An outdoor switch has a cable bay that one installer in gloves must open on a ladder without dropping anything, and close again to IP66. In x from the centre line, y up and z forward, the bay's rim surrounds an opening 151 wide from y = 43.5 to 129 and presses on a soft ring, 4 wide and 3.1 thick, that this part carries, with a push under 30 N in all. It hangs at the left on two lugs, 4 mm wide, at (-88.4, 52, 2) and (-94.2, 119, 2), with 2.5 mm pins; four M4 shoulder screws go into bosses whose faces lie at z = 6, at x = ±85, y = 131.5 and x = ±77, y = 35. The case's front begins at y = 140, glands hang down to y = 0, and wind pushes or pulls with 70 N; 4,000 a year.

Four tubes, 10 mm across, run from the skin to the bosses at z = 6. They are a hard stop, so the installer's strength doesn't set the seal's squeeze. Each is bored wider from behind, which lets a rubber ring on the screw's shank travel 6 mm and then hold the loosened screw in the door.

The part is injection moulded in flame-retardant polycarbonate, 2.5 mm thick, thinning to about 2 where the front slants back at the sides, with flanks of 3.2 to carry the hinges. Two walls form the ring's groove, about 4 wide at its floor. The ring pushes the skin outward between the screws, so three ribs each way stiffen it; they are about 1.5 mm at the free edge and 1.6 at the skin, two thirds of its thickness, to limit sink; where the cross ribs end on the thinner slant, they are three quarters of it, and sink is likelier there.

The left edge has two forked knuckles with 0.3 play beside each lug. They grip the pins, which turn in the lugs. The lower edge runs on as a skirt that shades the glands.

The model, in FreeCAD:

```python
"""Door."""

import FreeCAD as App
import Part
from FreeCAD import Vector
from math import radians, sin, tan

WIDTH = 196.5
FRONT = 36
WALL = 2.5
DRAFT = 0.7
WIDEST_AT, SIDE_BOW, CROWN_AT, FRONT_BOW = 255, 2050, 205, 3600  # heights and radii of the two bows
CHAMFER, CHAMFER_SLOPE, SIDE_LEAN, SIDE_R = 24.5, 0.7, 0.11, 6
FRONT_RADII = [(-30, 42), (155, 19), (340, 6)]  # height, radius of the front corners
SKIRT, SKIRT_R = [(1, 36), (7, -6)], 10  # the door's lower edge, from the side
DOOR_SEAM = 140
SEAM_GAP = 0.4
PART_Z, PART_LEAN, PART_RISE, BACK_FLAT = -12, 0.03, 0.17, 59  # where shell and chassis meet
OPENING = [(58, 43.5), (75, 58.5), (75.5, 118), (68.5, 129)]
RIM = 2.2
FLANK = 3.2
GROOVE_PLAY = 1.1
RIB = 1.2
RIB_FOOT = 14
LIP_DROP = 5
RIB_DROP = 9.5
RIB_PITCH, TAB_X, DEEP_WALL, FLANK_X = (42, 22), 18, 53, 79
DOOR_SCREWS = [(s * x, y) for x, y in ((85, 131.5), (77, 35)) for s in (-1, 1)]
INSERT_Z = 6
SCREW_SEAT = 16.5
SCREW_LIFT = 6
TUBE = 10
RING_CORD = 1.5
SHOULDER, RING_BORE, RING_Z = 5, 4, INSERT_Z + 0.8 + RING_CORD / 2  # the keeper ring sits on a shoulder that lands on the insert
HINGE_AT = (52, 119)
HINGE_Z = 2
KNUCKLE_R = 3
LUG = 4
LUG_PLAY = 0.3
KNUCKLE = 4
PIN = (2.5, 12)
HINGE_NOTCH, FORK = (20, 8.5, LUG + 2 * LUG_PLAY), LUG + 2 * (LUG_PLAY + KNUCKLE)


def half_width(y):
    return WIDTH / 2 - (y - WIDEST_AT) ** 2 / (2 * SIDE_BOW)


def front(y):
    return FRONT - (y - CROWN_AT) ** 2 / (2 * FRONT_BOW)


def parting(x, y):
    return PART_Z + PART_LEAN * y + PART_RISE * max(abs(x) - BACK_FLAT, 0)


def side(y, z):
    return half_width(y) - SIDE_LEAN * (z - parting(half_width(y), y))


def both(points):
    """A right half and its mirror image, as one outline."""
    return [*points, *[(-x, y) for x, y in reversed(points)]]


def rectangle(x0, x1, y0, y1):
    return [(x0, y0), (x1, y0), (x1, y1), (x0, y1)]


HINGE_ENDS = [Vector(-side(y, HINGE_Z) - 1, y, HINGE_Z) for y in HINGE_AT]
HINGE_AXIS = (HINGE_ENDS[1] - HINGE_ENDS[0]).normalize()
HINGE_TURN = App.Rotation(HINGE_AXIS.cross(Vector(0, 0, -1)), Vector(0, 0, 1), HINGE_AXIS, "ZXY")
HINGES = [App.Placement(at, HINGE_TURN) for at in HINGE_ENDS]  # x outward, y to the front


def rounded(corners, radii, grow=0):
    """A closed convex wire, grown, with a radius at each corner."""
    turns = []
    for i, (corner, r) in enumerate(zip(corners, radii)):
        back = (corners[i - 1] - corner).normalize()
        ahead = (corners[(i + 1) % len(corners)] - corner).normalize()
        inward = (back + ahead).normalize()
        half = back.getAngle(ahead) / 2
        tip = corner - inward * (grow / sin(half))
        run = r / tan(half)
        turns.append((r, tip + back * run, tip + inward * (r / sin(half) - r), tip + ahead * run))

    edges = []
    for i, (r, start, middle, end) in enumerate(turns):
        if r:
            edges.append(Part.Arc(start, middle, end).toShape())
        edges.append(Part.LineSegment(end, turns[(i + 1) % len(turns)][1]).toShape())
    return Part.Wire(edges)


def prism(outline, z0, z1, draft=0, grow=0, r=0):
    """An outline at z0, grown and rounded, that narrows by draft toward z1."""
    sections = []
    for z, more in ((z0, grow), (z1, grow - abs(z1 - z0) * tan(radians(draft)))):
        corners = [Vector(x, y, z) for x, y in outline]
        sections.append(rounded(corners, [r + more if r else 0] * len(corners), more))
    return Part.makeLoft(sections, True, True)


def peg(x, y, z0, z1, d, draft=DRAFT):
    """A round boss or core pin, d across at its tip z1."""
    length, base, axis = abs(z1 - z0), Vector(x, y, z0), Vector(0, 0, z1 - z0)
    if draft:
        return Part.makeCone(d / 2 + length * tan(radians(draft)), d / 2, length, base, axis)
    return Part.makeCylinder(d / 2, length, base, axis)


def across(profile, x0, x1, r=0):
    """A profile in y and z, from x0 to x1, with radius r at its first corner."""
    wire = rounded([Vector(x0, y, z) for y, z in profile], [r] + [0] * (len(profile) - 1))
    return Part.Face(wire).extrude(Vector(x1 - x0, 0, 0))


def above(y):
    """All above a seam at height y, which rises by the draft toward the front."""
    rise = 90 * tan(radians(DRAFT))
    return across([(y - rise, -90), (y + rise, 90), (400, 90), (400, -90)], -160, 160)


def face_section(y, drop, inset):
    """Flat front, chamfer and leaning side at height y."""
    kink, top = half_width(y) - CHAMFER, front(y) - drop
    run = (side(y, top) - inset - kink) / (1 - SIDE_LEAN * CHAMFER_SLOPE)
    return [(kink + run, top - CHAMFER_SLOPE * run), (kink, top)]


def body(drop=0, inset=0):
    """The bowed form of shell and door, with its front set back by drop and its sides by inset."""
    shoulder = SIDE_R - min(inset, 3)
    sections = []
    for y, r in FRONT_RADII:
        outline = both([(side(y, -60) - inset, -60), *face_section(y, drop, inset)])
        sections.append(rounded([Vector(x, y, z) for x, z in outline], [0, shoulder, r, r, shoulder, 0]))
    return Part.makeLoft(sections, True)


def band(outline, inner, outer, z0, z1, draft):
    """A wall that follows an outline, and thickens by draft toward z1."""
    return prism(outline, z0, z1, -draft, outer, 5).cut(prism(outline, z0, z1, draft, inner, 5))


def door_outline():
    """The door as seen from each side: its skirt, and its rear edge on the hinges and on the chassis."""
    (y0, z0), (y1, z1) = SKIRT
    lean = (y1 - y0) / (z0 - z1)
    sides = []
    for s in (-1, 1):
        low, high = [HINGE_Z + 1 if s < 0 else parting(half_width(y), y) + SEAM_GAP + 0.2 for y in (y1, 150)]
        outline = [(y0 + lean * (z0 - low), low), (150, high), (150, 70), (y0 + lean * (z0 - 70), 70)]
        sides.append(across(outline, 0, s * 130, SKIRT_R))
    return sides[0].fuse(sides[1]).removeSplitter()


def door_moulding():
    inside, lip = body(WALL / 2, WALL / 2), body(LIP_DROP)
    middle = (OPENING[0][1] + OPENING[-1][1]) / 2
    inner_wall = band(both(OPENING), -GROOVE_PLAY - RIB, -GROOVE_PLAY, RIB_FOOT, 40, DRAFT)

    bars = []
    for i in (-1, 0, 1):
        bars.append(prism(rectangle(-80, 80, middle + i * RIB_PITCH[1] - RIB / 2, middle + i * RIB_PITCH[1] + RIB / 2), RIB_FOOT, 40, -DRAFT))
        bars.append(prism(rectangle(i * RIB_PITCH[0] - RIB / 2, i * RIB_PITCH[0] + RIB / 2, 40, 135), RIB_FOOT, 40, -DRAFT))
    ribs = bars[0].fuse(bars[1:])
    ribs = ribs.common(prism(both(OPENING), 10, 40, grow=-GROOVE_PLAY - RIB + 0.1, r=5))
    deep = prism(rectangle(-DEEP_WALL, DEEP_WALL, 30, 140), 10, 40, -DRAFT)
    ribs = ribs.fuse(inner_wall.cut(lip.cut(deep)))  # as deep as the ribs, so that the gasket can't bow the door
    ribs = ribs.cut(lip.common(across([*[(y, front(y) - RIB_DROP) for y in (30, 140)], (140, 0), (30, 0)], -90, 90)))

    door = body().cut(body(WALL, WALL))
    door = door.fuse(inside.cut(body(WALL + 1.1, FLANK)).cut(prism(rectangle(-FLANK_X, FLANK_X, -40, 350), -70, 40)))  # thicker flanks carry the hinges
    # Gasket groove, ribs and top flange; the four tabs only guide, and have no slits beside them
    door = door.fuse(band(both(OPENING), RIM + GROOVE_PLAY, RIM + GROOVE_PLAY + RIB, RIB_FOOT, 40, DRAFT).common(inside).cut(lip))
    door = door.fuse(ribs.common(inside))
    for y in (OPENING[0][1] + GROOVE_PLAY, OPENING[-1][1] - GROOVE_PLAY - RIB):
        for x in (-TAB_X, TAB_X):
            door = door.fuse(prism(rectangle(x - 4, x + 4, y, y + RIB), front(y) - RIB_DROP - 1.5, front(y) - RIB_DROP + 1, -DRAFT))
    flange = above(DOOR_SEAM - SEAM_GAP - RIB).common(inside).cut(body(LIP_DROP, WALL - 0.5))
    door = door.fuse(flange.common(prism(rectangle(-78, 78, 100, 150), 10, 40)))
    # Screw tubes: a counterbore for the head, and a bore for the keeper ring
    for x, y in DOOR_SCREWS:
        tube = peg(x, y, 40, INSERT_Z, TUBE, 1.5)
        if x > 0:
            tube.rotate(Vector(x, y, 0), Vector(0, 0, 1), 180)  # turns the cone's seam into the flank
        door = door.fuse(tube.common(inside))
        door = door.cut(peg(x, y, 40, SCREW_SEAT, 7.6))
        door = door.cut(peg(x, y, 0, RING_Z + RING_CORD / 2 + SCREW_LIFT, RING_BORE + 2 * RING_CORD + 0.3))
        door = door.cut(peg(x, y, 0, 20, SHOULDER + 0.6, 0))
    door = door.cut(above(DOOR_SEAM - SEAM_GAP)).common(door_outline())
    # Forked knuckles
    arm = [(KNUCKLE_R - 0.15, 0.9), (0, 0), (-KNUCKLE_R, 0), (-3.5, 5.5), (-2.2, 5.5)]
    for hinge in HINGES:
        barrel = Part.makeCylinder(KNUCKLE_R, FORK, Vector(0, 0, -FORK / 2))
        barrel.rotate(Vector(0, 0, 0), Vector(0, 0, 1), 90)  # turns the seam into the arm
        profile = Part.makePolygon([Vector(x, y, -FORK / 2) for x, y in [*arm, arm[0]]])
        knuckle = barrel.fuse(Part.Face(profile).extrude(Vector(0, 0, FORK))).removeSplitter()
        knuckle.Placement = hinge
        notch = Part.makeBox(*HINGE_NOTCH, Vector(*HINGE_NOTCH) * -0.5)
        notch.Placement = hinge
        door = door.fuse(knuckle).cut(notch)
    return door


door = door_moulding()
for hinge in HINGES:
    pin = Part.makeCylinder(PIN[0] / 2, PIN[1] + 2, Vector(0, 0, -(PIN[1] + 2) / 2))
    pin.Placement = hinge
    door = door.cut(pin)

result = door
Part.show(result)
```
